The underside of a drone's tailplane needs a skin over ribs and foam cores. These give a symmetrical section 16.7 mm thick inside the skins and 180 mm from nose to blunt tail, over a span of 904 mm. An upper skin meets it at the nose. Measure from the nose at mid-span. The elevator's halves run from 30 to 436 mm on each side, with their hinge line 122 mm back. Mounting feet, 9 mm wide and 12 mm long, come through 11 mm to each side, at 30 and 105 mm back. A plug of 8 x 13 mm comes through at 76 mm, 2.4 mm left of the middle. A servo door, 77 x 54 mm, is centred 89 mm to the left and 54 mm back. Air loads on the whole tail reach about 90 N. Make 50 a year.

The skin is a shallow shell, about 9 mm deep, and opens fully upward, so it leaves a thermoforming mould without undercuts. I form it from PC-ABS with a 0.8 mm wall, because mass so far aft upsets the balance and the cores back the sheet. It is then routed and painted.

It is split from the upper skin on the chord plane and trimmed 0.08 mm short for glue.

Behind the hinge line the skin is cut away for each elevator half, with 1.5 mm of room at the ends. It runs 1.8 mm past the hinge line, which shrouds the gap. The middle and the tips keep their full chord.

The feet pass through rounded slots 11 mm wide and 23 mm long, and the plug through a 10 x 15 mm opening. The door gets 0.5 mm all round, so it still comes out after painting. It is flat and the skin is curved, so it lies flush only along its middle: its front edge stands about 1 mm proud and its rear edge 0.7 mm.

The part in build123d (millimetres):

```python
"""Stabiliser lower skin."""

import math
from collections import namedtuple
from functools import cache
from build123d import *

BOND = 0.1  # glue line between a skin and what it lies on
SEAM = 0.08  # half the glue line between two skins
PLAY = 0.2  # room on each side of a pushrod's eye
THICK = 9
ARM = 16
ARM_FACE = 5.5
PUSHROD = 75
HORN = 24
EYE_WIDTH = 4
DOOR = (77, 54)
DOOR_AT = (-17.5, -7)
DOOR_DROP = 7
TAIL_CUT = 5  # every aerofoil is cut off by this, which leaves a blunt trailing edge
TAIL_PLUG = (13, 8, 12, 10)
FLAP = 58
SHROUD = 1.8
END_GAP = 1.5
STAB_CHORD = 180 + TAIL_CUT
STAB_HALF = 452
STAB_FOIL = (0.1, 0)
STAB_WALL = 0.8
STAB_RIB_X = 11
STAB_BOLTS = (-30, -105)
STAB_FOOT = 12
STAB_PLUG = (THICK / 2 - STAB_RIB_X + TAIL_PLUG[1] / 2 + BOND, -76)
ELEVATOR = (30, 436)
ELEVATOR_LINK = 66
UP = (0, 0, 1)
FORE = (0, 1, 0)
RIGHT = (1, 0, 0)
SIDES = (-1, 1)
ELEVATOR_HINGE = Pos(0, FLAP + TAIL_CUT - STAB_CHORD, 0)


def facing(point, way):
    """A place whose z points that way."""
    return Plane(point, x_dir=FORE if abs(way[0]) > 0.9 else RIGHT, z_dir=way).location


def spot(place, x=0, y=0, z=0):
    return (place * Pos(x, y, z)).position


def heading(place, way):
    return spot(place, *way) - place.position


def spaced(first, last, count, before=0, after=0):
    return [first + (last - first) * k / (count - 1) for k in range(-before, count + after)]


def rise(u, foil, face):
    """Distance of the upper (1) or lower (-1) surface from the chord at u chords from the nose, in chords."""
    thickness, camber = foil
    return 5 * thickness * (0.2969 * u ** 0.5 - 0.126 * u - 0.3516 * u ** 2 + 0.2843 * u ** 3 - 0.1036 * u ** 4) + face * 4 * camber * u * (1 - u)


@cache
def surface(nose, chord, foil, face, inset=0.0):
    """Points (y, z) of one surface from nose to tail, inset from the outer skin."""
    def outer(t):
        u = 1 - math.cos(t)
        return Vector(nose - chord * u, chord * rise(u, foil, face))

    def inner(t):
        way = (outer(t + 1e-4) - outer(t - 1e-4)).normalized()
        return outer(t) + Vector(-way.Y, way.X) * inset

    inside, beyond = 1.0, math.pi / 2
    for _ in range(30):
        middle = (inside + beyond) / 2
        inside, beyond = (middle, beyond) if inner(middle).Y > 0 else (inside, middle)
    points = [inner(t) for t in spaced(0, inside, 21)[1:]]
    return [(nose - inset, 0), *((p.X, face * p.Y) for p in points[:-1]), (points[-1].X, 0)]


def curve(points):
    return Edge.make_spline([Vector(p) for p in points], parameters=list(range(len(points))))


def stab_skin_z(x, y, face):
    return face * STAB_CHORD * rise(-y / STAB_CHORD, STAB_FOIL, face)


def stab_ends(past=0.0):
    return [(side * (STAB_HALF + past), 0, STAB_CHORD) for side in SIDES]


def ruled(root, tip):
    """The solid between two outlines that stand along the chord."""
    if abs(root.length - tip.length) > BOND:
        return Solid.make_loft([root, tip], ruled=True)
    return Solid.extrude(Face(root), tip.position_at(0) - root.position_at(0))


def skin(ends, foil, face, wall):
    """An upper or lower skin, ruled between its two ends (x, nose, chord)."""
    wires = []
    for x, nose, chord in ends:
        outer, inner = ([(x, y, z) for y, z in surface(nose, chord, foil, face, inset)] for inset in (0.0, wall))
        wires.append(Wire([curve(outer), Edge.make_line(outer[-1], inner[-1]), curve(inner[::-1]), Edge.make_line(inner[0], outer[0])]))
    return ruled(*wires)


def rounded(points, radius):
    with BuildSketch() as outline:
        Polygon(*points, align=None)
        fillet(outline.vertices(), radius)
    return outline.sketch if outline.sketch.faces()[0].normal_at().Z > 0 else Sketch([-outline.sketch.faces()[0]])


Linkage = namedtuple("Linkage", "base servo arm rod near far")


def linkage(plane, pivot, servo_z, swing=0.0, ahead=1, hand=1, tilt=0.0):
    """Servo, arm, pushrod and its two screws, in the plane x = 0 of the given place.
    pivot: (y, z) of the horn's hole; swing: the arm's angle from straight down; hand: the way that the servo's shaft points."""
    reach = Vector(0, math.sin(math.radians(swing)), -math.cos(math.radians(swing))) * ARM
    far = Vector(0, *pivot)
    drop = servo_z + reach.Z - far.Z
    near = far + Vector(0, ahead * math.sqrt(PUSHROD ** 2 - drop ** 2), drop)
    shaft = plane * Pos(near - reach) * Pos(-hand * ARM_FACE, 0, 0)
    base = shaft * Rot(tilt, 0, 0)
    rod = plane * Pos(near) * Pos(hand * (EYE_WIDTH + PLAY * 2) / 2, 0, 0) * Rot(math.degrees(math.atan2((far - near).Z, (far - near).Y)), 0, 0)
    return Linkage(base, base * Rot(0, 90 - 90 * hand, 0), shaft * Rot(swing, 0, 0) * Rot(0, 0, 90 - 90 * hand), rod,
                   plane * facing(near, (hand, 0, 0)), plane * facing(far, (hand, 0, 0)))


def surface_linkage(hinge, x, hand, skin_z):
    """The linkage of a control surface, its servo's flat door level with the lower skin at the door's middle."""
    middle = spot(hinge, x - hand * (ARM_FACE - DOOR_AT[0]), PUSHROD + DOOR_AT[1])
    slope = (skin_z(middle.X, middle.Y + 10, -1) - skin_z(middle.X, middle.Y - 10, -1)) / 20
    level = skin_z(middle.X, middle.Y, -1) - slope * DOOR_AT[1] + DOOR_DROP - middle.Z
    return linkage(hinge * Pos(x, 0, 0), (0, -HORN), level, hand=hand, tilt=math.degrees(math.atan(slope)))


ELEVATOR_LINKS = surface_linkage(ELEVATOR_HINGE, -ELEVATOR_LINK, 1, stab_skin_z)


def in_plan(place):
    """The same place as seen from above."""
    way = heading(place, RIGHT)
    return Location((place.position.X, place.position.Y, 0), math.degrees(math.atan2(way.Y, way.X)))


def glue_line(point, way):
    """The plane at which a skin is trimmed, just short of its seam."""
    return Plane(point, z_dir=way).offset(SEAM)


def flap_opening(hinge, side, span):
    first, last = sorted((side * (span[0] - END_GAP), side * (span[1] + END_GAP)))
    return in_plan(hinge) * rounded([(first, -FLAP - 8), (last, -FLAP - 8), (last, -SHROUD), (first, -SHROUD)], 1.7)


def door_outline(hand, grow=0.0):
    with BuildSketch() as outline:
        with Locations((hand * DOOR_AT[0], DOOR_AT[1])):
            RectangleRounded(DOOR[0] + 2 * grow, DOOR[1] + 2 * grow, 5 + grow)
    return outline.sketch


def door_opening(links, hand):
    return in_plan(links.base * Pos(0, 0, -DOOR_DROP)) * door_outline(hand, 0.5)


@cache
def stab_openings(face):
    with BuildSketch() as openings:
        add([flap_opening(ELEVATOR_HINGE, side, ELEVATOR) for side in SIDES])
        with Locations(*[(side * STAB_RIB_X, y) for side in SIDES for y in STAB_BOLTS]):
            if face > 0:
                Circle(4.25)
            else:
                SlotCenterToCenter(STAB_FOOT, THICK + 2, 90)
        if face < 0:
            add(door_opening(ELEVATOR_LINKS, 1))
            with Locations(STAB_PLUG):
                RectangleRounded(TAIL_PLUG[1] + 2, TAIL_PLUG[0] + 2, 1.7)
    return openings.sketch


ends = stab_ends(-BOND)
foil = STAB_FOIL
face = -1
wall = STAB_WALL
openings = stab_openings(-1)

with BuildPart() as part:
    add(skin(ends, foil, face, wall))
    extrude(Pos(0, 0, -50) * openings, 100, dir=UP, mode=Mode.SUBTRACT)
    if ends[0][2] == ends[1][2]:
        split(bisect_by=Plane((0, TAIL_CUT - ends[0][2], 0), z_dir=FORE))
    split(bisect_by=glue_line((0, 0, 0), (0, 0, face)))

result = part.part
```
